A winch drum in a robot arm's base winds a 0.6 mm braided cord that ends in a spliced eye. Please design the piece that anchors this eye and closes the top of the drum's groove.

Heights are from the floor of a round recess in the drum's top, 4.9 mm across.

- The recess is 0.4 mm deep. Above it a pocket 6.4 mm across gives the eye room; its wall is 9.8 mm across outside and ends at 1.1 mm. A 1.6 mm gap in this wall, between two round noses, lets the cord out to the groove.
- The groove's lower flange is 11.8 mm across, its face at -1.1 mm. The cord needs a groove 2.3 mm wide.
- An M2 countersunk screw on the axis goes down into the servo's shaft.
- A fixed ceiling lies at 1.75 mm, and the hole round the drum is 12.4 mm across.

The cord pulls with up to 267 N when the servo stalls. At least one turn always stays on the drum. The piece turns with the drum; 600 a year.

One turned piece can be both the anchor and the upper flange. A 4.8 mm stem stands in the recess and passes through the cord's eye. A disc above it shuts the eye in, so there is no knot or clamp to weaken the braid.

The stem is 1.2 mm long. That puts the disc's underside 2.3 mm above the lower flange and 0.1 mm above the pocket's wall, so the cap rests on its stem and the screw clamps it firmly. The disc matches the lower flange at 11.8 mm and is 0.35 mm thick, which brings the top to 1.55 mm, 0.2 mm below the ceiling.

Even without the friction of the dead turn, 267 N on 4.8 x 0.4 mm of recess is 139 MPa. Aluminium 7075-T6 bears that with ease. The screw's head is sunk flush, which still leaves a 0.36 mm wall where the stem meets the disc, about as thick as the disc itself. Turning and countersinking take one set-up from bar.

The model, in CadQuery:

```python
"""Drum cap. z = 0 is the top of the servo; the recess's floor lies at z = 4.15."""

import cadquery as cq

DRUM_FLANGE_D, DRUM_FLANGE_T, DRUM_GROOVE_W = 11.8, 0.35, 2.3
DRUM_STEP = 0.1
BOLLARD_D = 4.8
BOLLARD_PILOT = 0.4
EYE_ROOM = 0.8
BEARING_W = 2.5
BEARING_Z = 0.1
DRUM_GROOVE_Z = BEARING_Z + BEARING_W + DRUM_STEP + DRUM_FLANGE_T
BARREL_Z = DRUM_GROOVE_Z + DRUM_GROOVE_W  # the cap stands on its stem, and is the upper flange
EYE_FLOOR = BARREL_Z - EYE_ROOM
CLEARANCE = {1.6: 1.8, 2: 2.2, 2.5: 2.7, 3: 3.2}
SINK_D = {d: round(2.24 * d, 2) for d in (1.6, 2, 2.5, 3)}  # ISO 10642

BOLLARD_FOOT = EYE_FLOOR - BOLLARD_PILOT

cap = (
    cq.Workplane("XY", origin=(0, 0, BOLLARD_FOOT))
    .circle(BOLLARD_D / 2)
    .extrude(BARREL_Z - BOLLARD_FOOT)
    .faces(">Z")
    .workplane()
    .circle(DRUM_FLANGE_D / 2)
    .extrude(DRUM_FLANGE_T)
    .faces(">Z")
    .workplane()
    .cskHole(CLEARANCE[2], SINK_D[2], 90)
)

result = cap
```
